Four dial gauges with electrical contacts watch the pressure in a vacuum furnace. Each stands on a stem of its own above a level pipe that comes out of the vessel's wall. Design that stem.

Its foot stands on a flat seat of 22 mm diameter with a 6 mm hole in the middle. Its upper end enters a gauge socket, bored for 14 mm tube, and stops 269 mm above the seat. The socket should stand upright and no more than 20 mm to the side of the seat's axis. The dials are 100 mm across and the seats 106 mm apart, so neighbouring stems must keep clear of each other. A fifth gauge sits low on the same pipe without a stem, 39 mm beyond the second seat from the vessel. Its dial is also 100 mm across, its case begins 12 mm in front of the seats' axes, and its top is 132 mm above the seats. The stems must clear it too.

Gauge and socket weigh 0.7 kg. Pressure runs from high vacuum to 1.2 bar above the atmosphere, and no leak is allowed. The chamber works at 1,150 °C; its hot gas must not rise straight into the gauge. We use 80 stems a year.

Hot gas would rise straight through a plain upright tube. I therefore bend the stem into a pigtail: up, over, down and up again. This puts about 520 mm of tube into 269 mm of height, and gas must travel downward before it can reach the gauge.

Both half turns have a 32 mm radius. The loop is 78 mm wide over the tube, which fits the 106 mm spacing. Its lowest point is 141 mm above the seat, higher than the fifth gauge's dial, and the second stem's first leg passes 5 mm behind that gauge's case. In one plane the last leg would run into the first, so the second half turn is twisted by 14°. The legs then pass with about 1.5 mm between them, and the socket ends up only 16 mm from the seat's axis.

The tube is 14 mm outside and 6 inside. Its 4 mm wall resists flattening in bends this tight and carries the gauge without a bracket. Stainless 304 welds vacuum-tight and doesn't rust inside. Bending one length leaves no joint between seat and socket.

The model, in build123d:

```python
"""Gauge stem."""

from functools import cache
from math import cos, radians, sin
from build123d import *

GAUGE_STEM = 285
GAUGE_STEM_D = 14
GAUGE_STEM_BORE = 6
GAUGE_SOCKET = 22
GAUGE_SOCKET_SEAT = 6
SIPHON_R = 32
SIPHON_Z = 205
SIPHON_DROP = 25
SIPHON_TWIST = 14
CUT = Mode.SUBTRACT


def polar(r, angle):
    return r * cos(radians(angle)), r * sin(radians(angle))


def stem_length(height):
    """Of the tube under a socket whose top stands that high."""
    return height - GAUGE_SOCKET + GAUGE_SOCKET_SEAT


SIPHON_EXIT = Pos(-2 * SIPHON_R, 0) * Pos(*polar(2 * SIPHON_R, -SIPHON_TWIST))


@cache
def make_gauge_stem():
    """Its pigtail keeps hot gas from the gauge; the second half turn is twisted to pass the first leg."""
    low, back = SIPHON_Z - SIPHON_DROP, -2 * SIPHON_R
    foot, top = (SIPHON_EXIT.position + Vector(0, 0, z) for z in (low, stem_length(GAUGE_STEM)))
    with BuildPart() as part:
        with BuildLine():
            Line((0, 0, 0), (0, 0, SIPHON_Z))
            TangentArc((0, 0, SIPHON_Z), (back, 0, SIPHON_Z), tangent=(0, 0, 1))
            Line((back, 0, SIPHON_Z), (back, 0, low))
            TangentArc((back, 0, low), foot, tangent=(0, 0, -1))
            Line(foot, top)
        with BuildSketch():
            Circle(GAUGE_STEM_D / 2)
            Circle(GAUGE_STEM_BORE / 2, mode=CUT)
        sweep()
    return part.part


result = make_gauge_stem()
```
